The mast carries the two-blade rotor of a 210 kg unmanned helicopter. Heights are in mm from the underside of its lower bearing.

- Bearing 6207, bore 35, from 0 to 17; bearing 6206, bore 30, from 205 to 221.
- Crown wheel, bore 35, from -43 to -0.5, with a shim above it and keyways for 10 x 8 x 36 keys. A washer with two M8 screws, 18 mm apart, holds it from below.
- Shaft seal for 42 mm, from 20 to 27.
- From 226 to 369 the mast turns inside a fixed sleeve of 27.5 mm bore.
- A control collar, bore 25, at 391 is located by a 3.5 mm screw tip.
- Rotor hub socket, bore 25.02, from 436 to 473.5, with 8 mm cross bolts at 447 and 463.
- 365 N m, 3.1 kN of lift, and about 150 N m of bending just above the upper bearing, once a turn.
- 15 a year.

The sleeve's 27.5 mm bore limits the upper shank, so it is 25 mm and turns with 1.25 mm of room. There 365 N m gives 119 MPa in torsion, and about 165 MPa across the lower hub bolt's hole. That, with bending at every turn, calls for tempered 42CrMo4, turned from bar.

The 150 N m of bending makes 98 MPa in the 25 mm shank. A sharp step from the 30 mm bearing seat would multiply it, so the seat runs out in an 8 mm radius. It starts at 222, and by 226, where the sleeve begins, it is down to 25.4 mm.

A 42 mm collar from 17 to 31 rests on the lower bearing and is also the seal's track. Lift goes the other way, through washer and crown wheel into the same bearing.

The crown wheel takes 20.9 kN at the shaft's surface. Two opposite keys share it at about 134 MPa; one would see twice that.

The model, in CadQuery:

```python
"""Mast. The underside of its lower bearing lies at z = 795. Where it bends most, over the upper bearing, its seat runs out into the shank in a wide radius"""

import math
import cadquery as cq

PITCH = {3: 0.5, 4: 0.7, 5: 0.8, 6: 1, 8: 1.25, 10: 1.5, 12: 1.75, 14: 2}  # ISO 261
JOURNAL = 0.005

HUB_Z = 1290
CROWN_WEB, LOWER_BEARING_Z, UPPER_BEARING_Z, MAST_D, MAST_TOP, MAST_RUN_OUT = 752, 795, 1000, 25, 1268, 8
MAST_SCREWS = 9
DRIVER_AT = (24, 1186)
HUB_BOLTS = (-32, -48)
CROWN_KEY = (CROWN_WEB + 22, 10, 36)
MAST_COLLAR = LOWER_BEARING_Z + 17
DOG_HOLE = (3.6, 3)

EDGE = 0.5
FOOT = CROWN_WEB + 0.5
lower_r, collar_r, body_r, upper_r, shank_r = (35 + 2 * JOURNAL) / 2, 42 / 2, 35 / 2, (30 + JOURNAL) / 2, MAST_D / 2

shank = UPPER_BEARING_Z + 17 + math.sqrt(MAST_RUN_OUT ** 2 - (MAST_RUN_OUT - (30 - MAST_D) / 2) ** 2)
sweep = math.acos((MAST_RUN_OUT - (upper_r - shank_r)) / MAST_RUN_OUT)

# Half section, turned about z
mast = (
    cq.Workplane("XZ")
    .moveTo(0, FOOT)
    .lineTo(lower_r - EDGE, FOOT)
    .lineTo(lower_r, FOOT + EDGE)
    .lineTo(lower_r, MAST_COLLAR)
    .lineTo(collar_r - EDGE, MAST_COLLAR)
    .lineTo(collar_r, MAST_COLLAR + EDGE)
    .lineTo(collar_r, MAST_COLLAR + 14 - EDGE)
    .lineTo(collar_r - EDGE, MAST_COLLAR + 14)
    .lineTo(body_r, MAST_COLLAR + 14)
    .lineTo(body_r, UPPER_BEARING_Z - EDGE)
    .lineTo(body_r - EDGE, UPPER_BEARING_Z)
    .lineTo(upper_r + 1, UPPER_BEARING_Z)
    .tangentArcPoint((upper_r, UPPER_BEARING_Z + 1), relative=False)
    .lineTo(upper_r, shank - MAST_RUN_OUT * math.sin(sweep))
    .threePointArc(
        (shank_r + MAST_RUN_OUT * (1 - math.cos(sweep / 2)), shank - MAST_RUN_OUT * math.sin(sweep / 2)),
        (shank_r, shank),
    )
    .lineTo(shank_r, MAST_TOP - EDGE)
    .lineTo(shank_r - EDGE, MAST_TOP)
    .lineTo(0, MAST_TOP)
    .close()
    .revolve(360, (0, 0, 0), (0, 1, 0))
)

# DIN 6885 seats
key_z, key_width, key_length = CROWN_KEY
for side in (1, -1):
    seat = cq.Plane(origin=(side * lower_r, 0, key_z), xDir=(0, 0, 1), normal=(side, 0, 0))
    mast = mast.cut(cq.Workplane(seat).slot2D(key_length, key_width).extrude(-(5 + JOURNAL)))

# Blind threads, drilled three pitches deeper
for d, depth in ((8, 19), (8 - PITCH[8], 19 + 3 * PITCH[8])):
    mast = mast.cut(
        cq.Workplane("XY", origin=(0, 0, FOOT))
        .pushPoints([(0, MAST_SCREWS), (0, -MAST_SCREWS)])
        .circle(d / 2)
        .extrude(depth)
    )

mast = mast.cut(
    cq.Workplane("XZ", origin=(0, MAST_D, 0))
    .pushPoints([(0, HUB_Z + z) for z in HUB_BOLTS])
    .circle(8.05 / 2)
    .extrude(2 * MAST_D)
)
mast = mast.cut(
    cq.Workplane("XZ", origin=(0, MAST_D / 2, DRIVER_AT[1]))
    .circle(DOG_HOLE[0] / 2)
    .extrude(DOG_HOLE[1])
)

result = mast
```
